Air between the housing of a polishing head and the carrier below it presses the carrier on the pad. This part closes the gap around the air chamber while the two move.

Heights are from the carrier's top face, with the housing down.
- Housing: 149 mm outside. Under it is a rim gap from -1.5 to -0.3 mm, with a bead groove on 137 mm diameter, 3.6 mm wide, up to +0.9 mm.
- Carrier: 165 mm bore. Rim gap from -1.2 to 0 mm, with a bead groove on 177 mm diameter, 3.6 mm wide, down to -2.4 mm.
- The housing rises 7 mm, tilts 0.75° and twists 1° before pins take the torque.
- At least 1,400 N at 74 kPa, with next to no friction. Vacuum of 40 kPa lifts the carrier.
- Free height above: 18 mm.
- Room below: a recess in the carrier from 134 to 165 mm diameter, its floor at -9 mm. The housing's clamp ring, also 149 mm outside, reaches down to -5.5 mm and lands on the carrier inside the recess.
- Dry air below; splashed slurry of pH 3 to 11 and rinse water above; 60 °C.
- 400 a year.

A sliding seal would rub along the whole rim and take force from the pad, so the gap is closed by a fold of rubber that rolls. The fold stands up in the 8 mm gap between housing and carrier. When the housing rises 7 mm, it moves up by half of that.

Under vacuum the fold turns over and hangs down. Free, it would reach about -10.8 mm, so it rests on the recess floor at -9 mm and its spare length bulges in under the clamp ring. The 3.5 mm of height there takes two walls of 1.5 mm, so the ring does not pinch it.

The pressure acts out to the middle of the gap, at 78.5 mm radius. That is 19,360 mm², and 0.074 MPa gives 1,430 N.

The wall is 1.5 mm of silicone, soft enough to follow tilt and twist. Its load is small: 0.074 MPa × 4 mm, half the gap, is 0.3 N per millimetre, or 0.2 MPa in the wall. Silicone suits water and 60 °C; the ends of the pH range need a soak test.

Both rims are squeezed from 1.5 to 1.2 mm, and their 3 mm beads to 2.4 mm, 20% each. The inner rim turns inward and the outer one outward, so a simple compression mould opens straight.

The model, in OpenSCAD:

```openscad
// Rolling diaphragm.

$fn = 240;

ROLL_T = 1.5;  // wall, free
ROLL_GAP = 1.2;  // rims, clamped
BEAD_D = 3;
BEAD_DEPTH = 2.4;
BEAD_Z = BEAD_DEPTH - BEAD_D / 2;
WEAR_T = 4.8;
GLUE = 0.2;
BACKING_T = 11;
EDGE_T = 5;
BASE_T = 24;
RECESS_DEPTH = 5.5;
INNER_T = 4;
BACKING_Z = WEAR_T + GLUE;
EDGE_Z = BACKING_Z + BACKING_T;
BASE_Z = EDGE_Z + EDGE_T;
CLAMP_Z = BASE_Z + BASE_T;
FLOOR_Z = CLAMP_Z - RECESS_DEPTH;
HOUSING_Z = FLOOR_Z + INNER_T;
HOUSING_R = 74.5;
CHAMBER_R = 82.5;
INNER_BEAD_R = 68.5;
OUTER_BEAD_R = 88.5;
FOLD_TOP = 8.5;
ARC_STEPS = 16;  // facets in each bend

function heading(a, b) = atan2(b[1] - a[1], b[0] - a[0]);
function left(angle) = [-sin(angle), cos(angle)];

// A line through (r, z) corners, shifted to its left; a third number is that corner's radius.
function bent_line(corners, shift = 0) =
    let (last = len(corners) - 1)
    [for (i = [0 : last])
        let (
            p = [corners[i][0], corners[i][1]],
            a = heading(corners[max(i - 1, 0)], corners[max(i, 1)]),
            b = heading(corners[min(i, last - 1)], corners[min(i + 1, last)]),
            r = len(corners[i]) > 2 ? corners[i][2] : 0,
            turn = b - a,
            side = sign(turn),
            centre = p - r * tan(abs(turn) / 2) * [cos(a), sin(a)] + side * r * left(a)
        )
        each (r == 0
            ? [p + shift * left(a)]
            : [for (k = [0 : ARC_STEPS])
                centre + (shift - side * r) * left(a + turn * k / ARC_STEPS)])
    ];

// The section of a rubber wall about its middle line.
module wall(line, thickness) {
    upper = bent_line(line, thickness / 2);
    lower = bent_line(line, -thickness / 2);
    polygon(concat(upper, [for (i = [len(lower) - 1 : -1 : 0]) lower[i]]));
}

// Revolves the wall sections given as children, with their beads.
module moulded(beads, bead_d = BEAD_D) {
    rotate_extrude()
        union() {
            children();
            for (bead = beads)
                translate(bead)
                    circle(d = bead_d, $fn = 64);
        }
}

ROLLING_DIAPHRAGM = [
    [INNER_BEAD_R, HOUSING_Z - CLAMP_Z + ROLL_GAP / 2],
    [HOUSING_R + ROLL_T / 2, HOUSING_Z - CLAMP_Z + ROLL_GAP / 2, 1.7],
    [HOUSING_R + ROLL_T / 2, FOLD_TOP, 3.2],
    [CHAMBER_R - ROLL_T / 2, FOLD_TOP, 3.2],
    [CHAMBER_R - ROLL_T / 2, -ROLL_GAP / 2, 1.7],
    [OUTER_BEAD_R, -ROLL_GAP / 2]
];
ROLLING_BEADS = [
    [INNER_BEAD_R, HOUSING_Z - CLAMP_Z + BEAD_Z],
    [OUTER_BEAD_R, -BEAD_Z]
];

// Seals the loading chamber, which gives 1430 N at 0.74 bar; it turns the carrier up to 2 N m, and the torque pins take the rest.
module diaphragm() {
    moulded(ROLLING_BEADS)
        wall(ROLLING_DIAPHRAGM, ROLL_T);
}

diaphragm();
```
